The user switches a toy drone on by pressing through its belly. A small part must carry the finger's push to a switch on the circuit board above.

Heights are from the belly's inner face, upward:
- The belly is 0.7 mm thick and has a round hole 4.4 mm across.
- The switch is in line with the hole. Its plunger is 2.2 mm across, with its tip at +1.5 mm, and moves 0.25 mm at 1.6 N.
- The switch body, 4.2 x 3.2 mm, begins at +2.2 mm.
- The part is dropped in from inside before the board is fitted, and must not fall out afterwards.
- It must not hold the switch down when released.
- 100,000 are needed a year. Use is dry and indoors.

This is a loose pin that the belly and the board trap between them, so it needs no fastening. It is moulded in polypropylene and parts at its flange.

The shaft is 4 mm across, with 0.2 mm of play all round in the hole. It stands 1 mm out of the belly, enough for a fingertip to find, with a rounded edge. The 5.6 mm flange is 0.6 mm wider than the hole on each side, so the button cannot drop out.

A 2 mm pip on top ends at +1.2 mm, 0.3 mm short of the plunger. That gap keeps the switch free if sizes vary. A full press is 0.3 + 0.25 = 0.55 mm. The flange, 0.9 mm thick, then reaches +1.45 mm and still clears the switch body at +2.2 mm.

The model, in FreeCAD:

```python
"""Craft button."""

import FreeCAD as App
import Part
from FreeCAD import Vector

WALL = 0.8
SKIN = 0.7
BELLY = 23.5
FLOOR = BELLY + SKIN
BOARD_Z = 28.2
POWER_D = 4
POWER_FLANGE = 5.6
POWER_FREE = 0.3
POWER_SWITCH_H = 2.5

tip = BOARD_Z - POWER_SWITCH_H - POWER_FREE - FLOOR
bottom = -(WALL + 0.9)
button = Part.makeCylinder(POWER_FLANGE / 2, 0.9)
button = button.fuse(Part.makeCylinder(1, tip))
button = button.fuse(Part.makeCylinder(POWER_D / 2, WALL + 0.9, Vector(0, 0, bottom)))
button = button.removeSplitter()
button = button.makeFillet(0.4, [e for e in button.Edges if e.CenterOfMass.z < bottom + 0.01])

result = button
Part.show(result)
```
